- Job: carry an M6 bolt's clamp through a hollow stand tube and a plastic pad, so that neither is squashed.
- The tube is 19 mm square with 1.5 mm walls. Datum: the inner face of its lower wall, which has an 8 mm hole for the bolt.
- The upper wall and the 5 mm pad on it both have a 12.5 mm hole.
- A flat aluminium flange lies on the pad, 22.5 mm above the datum. An O-ring groove in its underside comes within 5.5 mm of the bolt's axis.
- Clamp force: take 6 kN. No motion.
- Room air, bench use.
- 600 a year.

The clamp has to go straight from the flange to the tube's lower wall, so the sleeve is exactly as long as that gap: 22.5 mm. Then neither the pad nor the upper wall has to take the clamp.

An outside of 12 mm drops into the 12.5 mm holes. The 8 mm bore matches the hole in the lower wall and leaves the M6 bolt 1 mm all round, so small errors between tube and flange don't matter. What remains is π/4 × (12² - 8²) = 63 mm² of metal. At 6 kN that is 95 MPa, well below the yield of stainless 304. The sleeve's edge laps 0.5 mm over the flange's O-ring groove, so 61 mm² bears on the flange, at 98 MPa, which is bearable for the aluminium.

So I saw it from stock stainless tube. It needs no paint, and no shape beyond two square ends.

The model, in CadQuery:

```python
"""Crush sleeve."""

import cadquery as cq

TUBE = 19
TUBE_WALL = 1.5
PAD_T = 5
STAND_HOLE = 8
SLEEVE_D = 12
SLEEVE_L = TUBE - TUBE_WALL + PAD_T

bore = STAND_HOLE
outside = SLEEVE_D
height = SLEEVE_L

plain = cq.Workplane("XY").circle(outside / 2).circle(bore / 2).extrude(height)

result = plain
```
